- Carries a servo motor's rotor, brake hub and encoder. Datum: the output shoulder; distances run rearward.
- Output: 32 k6, 60 long, in front of the datum; M12 centre thread. 148 N m, and 2,000 N sideways at its middle.
- Lip seal for 38, from 3 to 10. Bearing, bore 40, from 18 to 36, with circlip.
- Rotor: five packets, bore 50 ± 0.04, from 72 to 272, an 8 mm aluminium plate of bore 49.95 at each end; all shrunk on from the rear.
- Brake hub: bore 35, from 308 to 348, 70 N m through a 10 x 8 x 32 key, a 1 mm shim each side, circlip.
- Bearing, bore 30, from 372 to 388, with circlip.
- Encoder: 1:10 taper, 9.25 at the mouth, M4 central screw.
- 4,000 rpm, up to 140 °C. 3,000 a year.

The loads are light for steel. At the 32 shoulder, 60 N m of bending gives 19 MPa and the peak torque 23 MPa of shear. C45 is strong enough and can be induction hardened under the seal lip. The shaft is turned from bar, and its seats are ground between centres so that they share one axis. At the rear end the taper's sharp mouth can't serve as a 60° centre, so a centre 8.5 wide is drilled there first. The taper and its thread are cut last, true to the ground seats; the taper, 9.25 at its mouth and 13 deep, removes the centre.

Diameters fall from a 58 collar toward both ends, so every part slides over smaller steps to its own seat. The collar's rear face at 64 stops the rotor stack. The core seat is 50.08, which gives the packets 0.08 of grip and the aluminium plates 0.13, since these loosen when hot.

Behind it the shaft steps to 44, then to 34.98 for the hub; the face at 307 stops the first shim. The keyway is 5 deep. Three circlip grooves hold both bearings and the hub. The total length is 452.

CAD program (build123d, mm):

```python
"""Shaft. z = 0 is the output shoulder and z points to the output end, so distances rearward are negative."""

import math
from build123d import *

FLANGE_T = 16
SHAFT_END_D, SHAFT_END_L = 32.01, 60
HOUSING_L = 361
REAR_X = -FLANGE_T - HOUSING_L
PITCH = {2.5: 0.45, 3: 0.5, 4: 0.7, 5: 0.8, 6: 1, 8: 1.25, 12: 1.75}
STACK_FRONT = -72
STACK_L = 200
STACK_REAR = STACK_FRONT - STACK_L
CORE_BORE = 50
CORE_SHRINK = 0.08
PLATE_T = 8
FRONT_BEARING, FRONT_BEARING_X = (40, 80, 18), -36  # bore, outside, width; its rear face
REAR_BEARING, REAR_BEARING_X = (30, 62, 16), -388
SEAT_PRESS = 0.012
SEAL_D = 38
CIRCLIPS = {30: (1.5, 28.6, 1.6, 5, 3.5), 35: (1.5, 33, 1.6, 5.6, 3.9), 40: (1.75, 37.5, 1.85, 6, 4.4)}
RETAINER_Z = REAR_BEARING_X + REAR_BEARING[2] - REAR_X
BRAKE_HUB_L = 40
BRAKE_SHAFT_D = 35
BRAKE_HUB_X = -308  # its front face
SHIM_T = 1
BRAKE_CLIP_X = BRAKE_HUB_X - BRAKE_HUB_L - SHIM_T
KEY_W, KEY_H, KEY_L, KEY_DEPTH, KEY_X = 10, 8, 32, 5, -329  # DIN 6885
SHAFT_REAR_X = -392
FRONT_SEAT_X, SHOULDER_D, COLLAR_D, COLLAR_L, NECK_D = -12, 48, 58, 6, 44
CORE_FRONT, CORE_REAR = STACK_FRONT + PLATE_T, STACK_REAR - PLATE_T
END_THREAD_L = 28  # DIN 332 D M12
TAPER_D, TAPER_L, TAPER_THREAD_L = 9.25, 13, 10  # 1:10 for the encoder; cut after grinding, it removes the rear centre, 8.5 wide


def rise(length, angle):
    return length * math.tan(math.radians(angle))


def section(*points, radii=None):
    """Half of a round piece's section, as (radius, z); radii rounds the corners of those numbers."""
    with BuildSketch(Plane.XZ) as half:
        Polygon(*points, align=None)
        for corner, radius in (radii or {}).items():
            fillet(half.vertices().sort_by_distance(points[corner])[0], radius)
    return half.sketch


def ring(inner, outer, low, high):
    return section((inner, low), (outer, low), (outer, high), (inner, high))


def drill_depth(d, thread):
    """Full-diameter depth of a blind tap hole: three pitches beyond the thread."""
    return thread + 3 * PITCH[d]


def tapped_hole(d, thread):
    """A blind tapped hole that goes down from z = 0, with its tap drill's point."""
    core, depth = (d - PITCH[d]) / 2, drill_depth(d, thread)
    with BuildPart(mode=Mode.PRIVATE) as hole:
        revolve(section((0, 0), (d / 2, 0), (d / 2, -thread), (core, -thread), (core, -depth), (0, -depth - rise(core, 20))), Axis.Z)
    return hole.part


FLIP = Rot(180, 0, 0)
WAVE_X = FRONT_BEARING_X + FRONT_BEARING[2]


def circlip_groove(size, face, way):
    """Floor radius, lower and upper z of the groove that starts at face."""
    return (CIRCLIPS[size][1] / 2, *sorted((face, face + way * CIRCLIPS[size][2])))


SHAFT_GROOVES = {
    FRONT_BEARING[0]: circlip_groove(FRONT_BEARING[0], WAVE_X, 1),
    BRAKE_SHAFT_D: circlip_groove(BRAKE_SHAFT_D, BRAKE_CLIP_X - CIRCLIPS[BRAKE_SHAFT_D][0], 1),  # the magnet draws the hub against its rear flank
    REAR_BEARING[0]: circlip_groove(REAR_BEARING[0], REAR_BEARING_X, -1)}
SHAFT_FRONT_STEPS = [
    (SHAFT_END_D, SHAFT_END_L, (1, 1)), (SEAL_D, 0, (0.8, 2.2)), (FRONT_BEARING[0] + SEAT_PRESS, FRONT_SEAT_X, (0.4, 0.8)),
    (SHOULDER_D, FRONT_BEARING_X, (0.5, 0.5)), (COLLAR_D, CORE_FRONT + COLLAR_L, (0.5, 0.5))]
SHAFT_REAR_STEPS = [
    (REAR_BEARING[0] + SEAT_PRESS, SHAFT_REAR_X, (0.4, 0.6)), (BRAKE_SHAFT_D - 0.02, REAR_X + RETAINER_Z, (0.4, 0.6)),
    (NECK_D, BRAKE_HUB_X + SHIM_T, (0.5, 0.5)), (CORE_BORE + CORE_SHRINK, CORE_REAR - 4, (0.6, 2)), (COLLAR_D, CORE_FRONT, (0.5, 0.5))]
TAPER_BORE = [(TAPER_D / 2, SHAFT_REAR_X), ((TAPER_D - TAPER_L / 10) / 2, SHAFT_REAR_X + TAPER_L)]
END_CENTRE = [(9, SHAFT_END_L), (6.5, SHAFT_END_L - 2.5 / math.tan(math.radians(30))), (6.5, SHAFT_END_L - 9.5)]


def stepped(steps, way):
    """The outline of steps, each given as diameter, start and lead-in (across, along); way is the direction from the end toward the collar."""
    outline = []
    for d, start, (across, along) in steps:
        outline += [(outline[-1][0], start)] if outline else []
        outline += [(d / 2 - across, start), (d / 2, start + way * along)]
    return outline


KEYWAY = Plane((0, BRAKE_SHAFT_D / 2 - KEY_DEPTH, KEY_X), x_dir=(0, 0, 1), z_dir=(0, 1, 0))

with BuildPart() as shaft:
    revolve(section(*END_CENTRE[::-1], *stepped(SHAFT_FRONT_STEPS, -1), *stepped(SHAFT_REAR_STEPS, 1)[::-1], *TAPER_BORE,
                    (0, TAPER_BORE[-1][1]), (0, END_CENTRE[-1][1])), Axis.Z)
    for size, (floor, low, high) in SHAFT_GROOVES.items():
        revolve(ring(floor, size / 2 + 0.5, low, high), Axis.Z, mode=Mode.SUBTRACT)
    with Locations((0, 0, SHAFT_END_L)):
        add(tapped_hole(12, END_THREAD_L), mode=Mode.SUBTRACT)
    with Locations(Pos(0, 0, TAPER_BORE[-1][1]) * FLIP):
        add(tapped_hole(4, TAPER_THREAD_L), mode=Mode.SUBTRACT)
    with BuildSketch(KEYWAY):
        SlotOverall(KEY_L, KEY_W)
    extrude(amount=KEY_H, mode=Mode.SUBTRACT)

result = shaft.part
```
